The moving finger of a small gripper is hard plastic (PC-ABS) and needs a soft face, so that smooth blocks of 50 g do not slip.

Datum: the finger's pivot axis, along Y. X runs to the tip, and the gripping face is the plane z = 0 with the finger's body above it.

- Finger outline: 35 mm wide at x = 24.6, 19 mm at 36.2 and 9.2 mm at the tip, x = 58.2.
- Finger's back: z = 6.2 at x = 51.2 and 2.9 at the tip, rising toward the root.
- The finger must keep about 2 mm of back and 1.5 mm of rim around the pad.
- The pad must meet the object before the hard rim does.
- Grip force is up to 9 N at the tip, and the pad must not peel off or shear out.
- Indoor use; 1,500 a year.

Glue on a small soft part is slow and peels, so the pad is TPE moulded straight into a recess in the finger and bonds as it sets. The TPE must be a grade made to bond to PC-ABS; those made for polypropylene peel off it. The recess has no undercut, so the bond alone keeps the pad from lifting out.

Its outline follows the finger's, from x = 26.3 to 56.6, narrowing from 27 mm to 6 mm wide, which leaves the rim asked for. It stands 0.4 mm proud of the face, so the object meets TPE first. Its inner side stays at least 2.2 mm below the finger's back.

That makes the pad just over 7 mm deep at the root. Three slots, 1.3 mm wide at their crests, let ribs of the finger rise into it. Over them the pad is 2.8 mm thick. The ribs break up the thick mass along the middle and key the pad against sideways shear. The middle slot reaches x = 44, the outer two x = 36, because the finger narrows there.

Outside the outer slots the pad stays thick: at the root, nearly 9 mm wide and 7.3 mm deep on each side. It is thick ahead of them too: from x = 36, 7 mm wide and 6.7 mm deep on each side of the middle slot, and past that slot's end nearly 12 mm wide and 5.5 mm deep. All this cools slowly and may sink, so the first mouldings must be measured: the face has to stand proud of the rim all over. If it does not, the finger needs one more rib on each side, at y = ±8.4 and as far as x = 31, and its present ribs must run further: the outer two to x = 42, which leaves 1.3 mm of TPE beside them, and the middle one to x = 50.

The part in CadQuery (millimetres):

```python
"""Moving pad."""

import math
import cadquery as cq

WALL = 2.5
DRAFT = 1
FINE_DRAFT = 0.6
FINGER_TIP = 58.2
PAD = [(26.3, 13.6, 0.6), (35.1, 7.8, 20), (56.6, 3.1, 3.3)]
PAD_T, PAD_RIBS = 2.4, [(-4.2, 12), (0, 20), (4.2, 12)]
PAD_PROUD = 0.4
JAW_TOP = 10.5
MOVING_BACK = [(26, JAW_TOP, 50), (51.2, 6.2, 14), (FINGER_TIP, 2.9)]
FAR = 60


def outline(*corners):
    """A face through corners (u, v) or (u, v, radius)."""
    points = [c[:2] for c in corners]
    face = cq.Sketch().polygon(points + points[:1])
    for u, v, radius in (c for c in corners if len(c) == 3):
        face = face.vertices(cq.selectors.NearestToPointSelector((u, v, 0))).fillet(radius).reset()
    return face


def panel(u0, u1, v0, v1, radius):
    return outline((u0, v0, radius), (u1, v0, radius), (u1, v1, radius), (u0, v1, radius))


def about_u(*half):
    """An outline that is symmetric about its first axis."""
    return outline(*[(u, -v, r) for u, v, r in half], *reversed(half))


def make_moving_pad():
    """The soft inlay of a finger: it fills the recess to WALL - 0.3 short of the finger's back."""
    back = [(PAD[0][0] + 6, JAW_TOP - 1.4, 30), *MOVING_BACK[1:]]
    ends = PAD[0][0] - 2, FINGER_TIP
    floor = [(x, z - (WALL - 0.3), *r) for x, z, *r in back]
    profile = outline((ends[0], -PAD_PROUD), (ends[0], floor[0][1]), *floor, (ends[1] + 1, -PAD_PROUD))

    inlay = (
        cq.Workplane("XY", origin=(0, 0, -PAD_PROUD - 0.2))
        .placeSketch(about_u(*PAD))
        .extrude(12, taper=DRAFT)
        .intersect(cq.Workplane("XZ").placeSketch(profile).extrude(FAR, both=True))
    )

    depth = 10
    flare = depth * math.tan(math.radians(FINE_DRAFT))
    for y, length in PAD_RIBS:  # slots for the finger's ribs, which key it and thin its middle
        x0, x1 = ends[0], ends[0] + length
        crest = panel(x0, x1, y - 0.65, y + 0.65, 0.6)
        root = panel(x0 - flare, x1 + flare, y - 0.65 - flare, y + 0.65 + flare, 0.6 + flare)
        slot = (
            cq.Workplane("XY", origin=(0, 0, PAD_T))
            .placeSketch(crest, root.moved(cq.Location(cq.Vector(0, 0, depth))))
            .loft()
        )
        inlay = inlay.cut(slot)
    return inlay


result = make_moving_pad()
```
